A toy dog's tail wags about an upright pivot, driven by a wire rod. This piece joins rod, pivot and tail. Heights are from the underside of the lower bearing, in mm.
- Bearings: bores of 4.24, at heights 0 to 1.6 and 11.3 to 12.5, in a housing split on the dog's mid-plane.
- The tail's core is a coil spring, 4.0 inside. Its axis leans 47° back from the pivot's at height 15.6, and it starts 3 from there.
- The rod's end, 1.2 thick, stands upright 9 to the left of the pivot and 1.2 behind it, at heights 4.8 to 6.7. Below that it is kinked by 30° and must thread through.
- The wag is up to 27° with the arm swinging forward and 22° with it swinging back, once a second.
- Pushed by hand, the tail must stop before about 40°, where rod and pivot come into line.
- The housing's rear wall stands 6.8 behind the pivot and comes nearer by 1° of draft toward the sides, which are 16 away.

Since the housing is split, the lever can be one piece that is trapped as the halves close. A shaft of 3.96 mm runs in both bores. Two collars, 5.6 mm across, sit between the bearings with 0.3 mm of end play.

Above the upper bearing a ball-shaped elbow turns into a spigot that leans 47°. It is 4.09 mm thick, so the spring is a press fit over its last 6 mm.

The arm, 4 × 2 mm, has a 1.5 mm hole that lets the kinked wire through. Opposite it a heel reaches 9 mm out. When the tail is pushed the dangerous way, the heel's rounded end meets the rear wall at about 31°, before rod and pivot line up. The other way the arm's own end meets that wall at about 23°, so at 22° the wag clears it by only 0.2 mm. The rod's play in its hole takes 0.15 mm of that, and the mouldings vary by more than the rest, so the arm as drawn can knock on the wall at each wag. Its rear corner must be cut back by 0.4 mm, with a flat that lies along the wall at 22°: that clears the wall by 0.6 mm and leaves 0.8 mm of acetal beside the hole.

Acetal suits the greased plain bearings. The injection mould parts through the shaft's axis, and a side core forms the hole for the rod.

The part in FreeCAD (millimetres):

```python
"""Tail lever. Its origin is on the pivot's axis at the arm's middle, 5.8 above the underside of the lower bearing; x points to the dog's left, y to its rear.
The constants that end in _Z, and HOOD_TOP, are heights above the floor; the underside of the lower bearing is at HOOD_Z."""

import math
import FreeCAD as App
import Part
from FreeCAD import Vector

TAIL_Z = 75.6
TAIL_LEAN = 47
WALL = 0.9
RIB_DRAFT = 0.6
PLAY = 0.2
STOUT = 1.2  # thickness of the upper bearing
HOOD_Z = 60
HOOD_TOP = 72.5
SHELF_T = 1.6
TAIL_SHAFT, TAIL_ARM, TAIL_ARM_W, TAIL_ARM_T, TAIL_ARM_Z, TAIL_COLLAR = 4, 9, 4, 2, 65.8, 5.6
TAIL_ARM_BACK, TAIL_HEEL = 1.2, 9  # the arm lies behind the pivot; its heel meets the housing's rear wall before arm and rod can come into line
TAIL_SPRING_D = 5.4
TAIL_WIRE = 0.7
TAIL_SPRING_AT = 3
TAIL_SEAT = 6
ROD_HOLE = 1.5


def oblong(x, y0, y1, z0, z1):
    corners = [Vector(x, y, z) for y, z in ((y0, z0), (y1, z0), (y1, z1), (y0, z1))]
    return Part.makePolygon(corners + corners[:1])


def across(y0, y1, z0, z1, x0, x1, draft=RIB_DRAFT):
    """A side-view oblong drawn from x0 to x1, smaller toward x1."""
    inset = abs(x1 - x0) * math.tan(math.radians(draft))
    far = oblong(x1, y0 + inset, y1 - inset, z0 + inset, z1 - inset)
    return Part.makeLoft([oblong(x0, y0, y1, z0, z1), far], True, True)


def upright_edges(shape, x):
    """The edges along z at the end x."""
    return [e for e in shape.Edges
            if all(abs(v.X - x) < 1e-4 for v in e.Vertexes)
            and abs(e.Vertexes[0].Y - e.Vertexes[-1].Y) < 1e-4]


elbow, half = TAIL_Z - TAIL_ARM_Z, TAIL_ARM_W / 2

shaft = Part.makeCylinder(TAIL_SHAFT / 2 - 0.02, TAIL_Z - HOOD_Z + 0.5, Vector(0, 0, HOOD_Z - 0.5 - TAIL_ARM_Z))

# collars between the lower and the upper bearing
collars = [Part.makeCylinder(TAIL_COLLAR / 2, WALL, Vector(0, 0, z - TAIL_ARM_Z))
           for z in (HOOD_Z + SHELF_T + 0.1, HOOD_TOP - STOUT - PLAY - WALL)]

ball = Part.makeSphere(TAIL_SHAFT / 2 + 0.2, Vector(0, 0, elbow))

# the spring is pushed on this spigot
lean = math.radians(TAIL_LEAN)
spigot = Part.makeCylinder(TAIL_SPRING_D / 2 - TAIL_WIRE + 0.045, TAIL_SPRING_AT + TAIL_SEAT,
                           Vector(0, 0, elbow), Vector(0, math.sin(lean), math.cos(lean)))
spigot = spigot.makeChamfer(0.4, [max(spigot.Edges, key=lambda e: e.CenterOfMass.z)])

section = TAIL_ARM_BACK - half, TAIL_ARM_BACK + half, -TAIL_ARM_T / 2, TAIL_ARM_T / 2
arm, heel = across(*section, 0, TAIL_ARM + half), across(*section, 0, -TAIL_HEEL)
arm = arm.makeFillet(half - 0.3, upright_edges(arm, TAIL_ARM + half))
heel = heel.makeFillet(half - 0.3, upright_edges(heel, -TAIL_HEEL))

rod_hole = Part.makeCylinder(ROD_HOLE / 2, 4, Vector(TAIL_ARM, TAIL_ARM_BACK, -2))

lever = shaft.multiFuse(collars + [ball, spigot, arm, heel])
result = lever.cut(rod_hole).removeSplitter()
Part.show(result)
```
